Close the outer end of a drone's left wing. The same piece must hold the aileron's hinge wire, so that the aileron comes free when the tip is taken off.

Datum: the leading edge, in the chord plane, at the wing's end face.

- Wing section there: chord 210.5 mm, 12% thick, 62% of it above the chord plane; a four-digit aerofoil's form, with a trailing edge 1.2 mm thick. The leading edge runs square to the body; the chord shrinks by 0.26 mm per mm of span.
- End rib: 6 mm plywood with pilot holes for 2.9 × 16 tapping screws, 51 back and 2.5 up, and 155 back and 1.5 up.
- Hinge wire: 3 mm stainless steel, 170 back and 2 up; it stands out 7 mm.
- The wire must neither turn nor creep out in flight.
- Knocks at landing, sun and rain. 60 a year.

The tip carries on the wing's section for 10 mm and ends flat. That depth comes from the wire: a blind hole 7.5 mm deep holds its 7 mm, and 2.5 mm of material closes the end. The hole is 3.2 mm, which leaves 0.1 mm of glue round the wire. Bonded here and nowhere else, the wire draws out of the aileron with the tip.

Two 3.2 mm holes pass the screws. Of their 16 mm length, 10 lie in the tip and 6 in the rib, its full thickness.

Sintered PA12 suits a curved piece in this number, and it is tough enough for knocks. The tip is solid and still weighs under 40 g. Over its depth the chord falls from 210.5 to 207.9 mm, so the edges run on in line with the wing. It is painted like the skins.

CAD program (CadQuery, mm):

```python
"""Left wing tip. x runs forward, y outward along the span, z up; the brief's datum lies at (-990, 540, 0)."""

import math
import cadquery as cq

TAPPING_CLEAR = 3.2
WING_LE = -990
CHORD_0 = 352
TAPER = 0.262
WING_THICK = 0.12
WING_UPPER = 0.62
CAP_S = 540
TIP_S = 550
EDGE_T = 1.2
AILERON_AXIS = (-1160, 2)
AILERON_WIRE_D = 3
WIRE_SINK = 7
TIP_SCREWS = ((-1041, 2.5), (-1145, 1.5))


def foil_height(u, chord, share):
    """Height of a four-digit aerofoil's face at the fraction u of its chord; share is its greatest height over the chord."""
    return 10 * share * chord * (0.2969 * math.sqrt(u) - 0.126 * u - 0.3516 * u ** 2 + 0.2843 * u ** 3 - 0.1036 * u ** 4) + u * EDGE_T / 2


def foil_face(nose, chord, share, y):
    """Points along the upper face from the leading edge back; a negative share gives the lower face."""
    sign, points = math.copysign(1, share), []
    for k in range(13):
        u = 1 - math.cos(k * math.pi / 24)
        points.append(cq.Vector(nose - u * chord, y, sign * foil_height(u, chord, abs(share))))
    return points


def foil_curve(points):
    """A spline whose parameter runs evenly through the points, so that lofts between aerofoils don't twist."""
    ways = [
        cq.Vector(0, 0, points[1].z - points[0].z),
        (points[-1] - points[-2]) * 1.5 - (points[-2] - points[-3]) * 0.5,
    ]
    return cq.Edge.makeSpline(points, tangents=ways, parameters=list(range(len(points))), scale=False)


def foil(nose, chord, upper, lower, y):
    top, bottom = foil_face(nose, chord, upper, y), foil_face(nose, chord, -lower, y)
    return cq.Wire.assembleEdges([foil_curve(top), cq.Edge.makeLine(top[-1], bottom[-1]), foil_curve(bottom)])


def chord_at(s):
    return CHORD_0 - TAPER * s


SHARE = {1: WING_THICK * WING_UPPER, -1: WING_THICK * (1 - WING_UPPER)}


def wing_foil(s):
    return foil(WING_LE, chord_at(s), SHARE[1], SHARE[-1], s)


tip = cq.Workplane(obj=cq.Solid.makeLoft([wing_foil(s) for s in (CAP_S, TIP_S)], True))

# the XZ workplane faces -y, so negative lengths run outward
cap_plane = cq.Workplane("XZ", origin=(0, CAP_S, 0))
screws = cap_plane.pushPoints(TIP_SCREWS).circle(TAPPING_CLEAR / 2).extrude(-(TIP_S - CAP_S))
wire = cap_plane.pushPoints([AILERON_AXIS]).circle((AILERON_WIRE_D + 0.2) / 2).extrude(-(WIRE_SINK + 0.5))

result = tip.cut(screws).cut(wire)
```
